A model glider's elevator is split so that the rudder can swing between its halves. This is the left half, which has no control rod: a wire from the right half turns it.

All sizes are from the point where the hinge line meets the centre plane; x aft, y to the left.

- Stabiliser: its face is 1.3 mm ahead of the hinge line. The section is 8.4 mm thick at the hinge line and closes to 3 mm at x 30. The rounded tip ends at y 243.
- Hinges: leaves 10 mm wide and 0.9 mm thick at y 80 and 200, reaching to x 10.
- Wire: 1.5 mm, along the hinge line to y 48, then aft to x 15 with a 3.5 mm bend.
- Rudder: pivots at x 6, swings 25° each way, about 11 mm thick near its pivot.

Travel is 20° up and down. The air load is about 1.1 N, 15 mm behind the hinge. One per aircraft, 12,000 aircraft a year; mass this far aft costs ballast in the nose.

Low mass at the tail points to foam, and at this size it can be moulded solid as one bead-foam piece with a 3 mm trailing edge.

The nose starts 1.3 mm behind the hinge line, which leaves a 2.6 mm gap for the wire. Above and below it is bevelled by 6°. At 20° the corner on the closing side then comes only about level with the hinge line, clear of the stabiliser.

The inner end is cut at a slant, from y 7 just ahead of the hinge line to y 23 behind the trailing edge. That is 24°, nearly parallel to the rudder at full swing, and about 4 mm stays free between them.

One slot takes the wire's leg. It is 1.6 mm high and wide enough for the bend, so the leg goes straight in from the front and is glued. Two slots 1 mm high take the hinge leaves in the same way.

CAD program (CadQuery, mm):

```python
"""Left elevator, where it sits on the aircraft: the hinge line is at x 998, z 60, and y runs to the right, so this half lies at negative y."""

import math
import cadquery as cq

GLUE = 0.1  # bond line
EDGE = 3  # trailing edges are the thinnest foam that fills
TAIL_FOIL = [(f, t, -t) for f, t in ((0.015, 0.16), (0.05, 0.28), (0.11, 0.375), (0.2, 0.44), (0.3, 0.46), (0.42, 0.45), (0.55, 0.41), (0.7, 0.33), (0.85, 0.2), (1, 0))]
STAB_Z = 60
STAB = [(y, le, STAB_Z, te, STAB_Z, t) for y, le, te, t in ((0, 903, 1028, 11), (80, 903, 1028, 11), (150, 906, 1028, 10.5), (190, 918, 1028, 9.5), (215, 937, 1028, 8.5), (232, 964, 1028, 7), (240, 990, 1027, 5), (243, 1006, 1022, 3.5))]
HINGE_GAP = 1.3
LEAF = 10
LEAF_WIDTH = 10
LEAF_THICK = 0.9
ELEVATOR_X, ELEVATOR_HINGES = 998, (80, 200)
ELEVATOR_ROOT = [(996, 7), (1032, 23)]  # clears the rudder, x and y
YOKE_D, YOKE_HALF, YOKE_LEG, YOKE_BEND = 1.5, 48, 15, 3.5  # wire that joins the elevator's halves


def smooth(rows, counts):
    """More rows between the given ones, on curves that never overshoot them; counts: the steps in each gap."""
    steps = [max(abs(v - u) for u, v in zip(a, b)) for a, b in zip(rows, rows[1:])]
    rates = [[(v - u) / h for u, v in zip(a, b)] for a, b, h in zip(rows, rows[1:], steps)]
    slopes = [rates[0], *([2 * p * q / (p + q) if p * q > 0 else 0 for p, q in zip(a, b)] for a, b in zip(rates, rates[1:])), rates[-1]]
    out = []
    for k, h in enumerate(steps):
        count = counts(h)
        for t in (i / count for i in range(count)):
            out.append([(1 + 2 * t) * (1 - t) ** 2 * a + t * (1 - t) ** 2 * h * p + t * t * (3 - 2 * t) * b + t * t * (t - 1) * h * q for a, b, p, q in zip(rows[k], rows[k + 1], slopes[k], slopes[k + 1])])
    return [*out, list(rows[-1])]


def foil_points(row, foil):
    """An aerofoil from the upper trailing edge round the nose to the lower one."""
    span, x0, z0, x1, z1, thick = row
    skin = lambda f, share, up: cq.Vector(x0 + f * (x1 - x0), span, z0 + f * (z1 - z0) + share * thick + up * f * EDGE / 2)
    return [*(skin(f, upper, 1) for f, upper, _ in foil[::-1]), skin(0, 0, 0), *(skin(f, lower, -1) for f, _, lower in foil)]


def foil_wire(points, foil):
    shares = [f**0.6 for f, *_ in foil]
    skin = cq.Edge.makeSpline(points, parameters=[-s for s in shares[::-1]] + [0] + shares)
    return cq.Wire.assembleEdges([skin, cq.Edge.makeLine(points[-1], points[0])])


def stations(rows):
    return smooth(rows, lambda step: max(2, round(step / 45)))


def surface(rows, foil):
    """A flying surface, lofted along y through its aerofoils."""
    return cq.Solid.makeLoft([foil_wire(foil_points(row, foil), foil) for row in stations(rows)])


def control_surface(span, upper=6, lower=6):
    """The room of a control surface, with its nose bevelled above and below by these angles."""
    bevel = lambda angle: HINGE_GAP + 20 * math.tan(math.radians(angle))
    outline = [(HINGE_GAP, 1), (bevel(upper), 21), (120, 21), (120, -21), (bevel(lower), -21), (HINGE_GAP, -1)]
    return cq.Workplane("XZ", origin=(ELEVATOR_X, 0, STAB_Z)).polyline(outline).close().extrude(-span)


def leaf_slots(out=2):
    """The slots for the hinges' leaves; they run on by out on the other side of the hinge."""
    return (
        cq.Workplane("XY", origin=(ELEVATOR_X - out, 0, STAB_Z))
        .pushPoints([(0, y) for y in ELEVATOR_HINGES])
        .box(out + LEAF + GLUE, LEAF_WIDTH + 2 * GLUE, LEAF_THICK + GLUE, centered=(False, True, True))
    )


def yoke_slot(out=2):
    return cq.Workplane("XY", origin=(ELEVATOR_X - out, YOKE_HALF - YOKE_BEND, STAB_Z)).box(
        out + YOKE_LEG + 0.5, YOKE_BEND + YOKE_D / 2 + 0.05, YOKE_D + 0.1, centered=(False, False, True)
    )


stab_skin = surface([(-y, *rest) for y, *rest in STAB[:0:-1]] + STAB, TAIL_FOIL)

(x0, y0), (x1, y1) = ELEVATOR_ROOT
root = cq.Workplane("XY", origin=(0, 0, 40)).polyline([(x0, -1), (x1, -1), (x1, y1), (x0, y0)]).close().extrude(40)

result = (
    cq.Workplane(obj=stab_skin)
    .intersect(control_surface(300))
    .cut(root)
    .cut(yoke_slot())
    .cut(leaf_slots())
    .mirror("XZ")
)
```
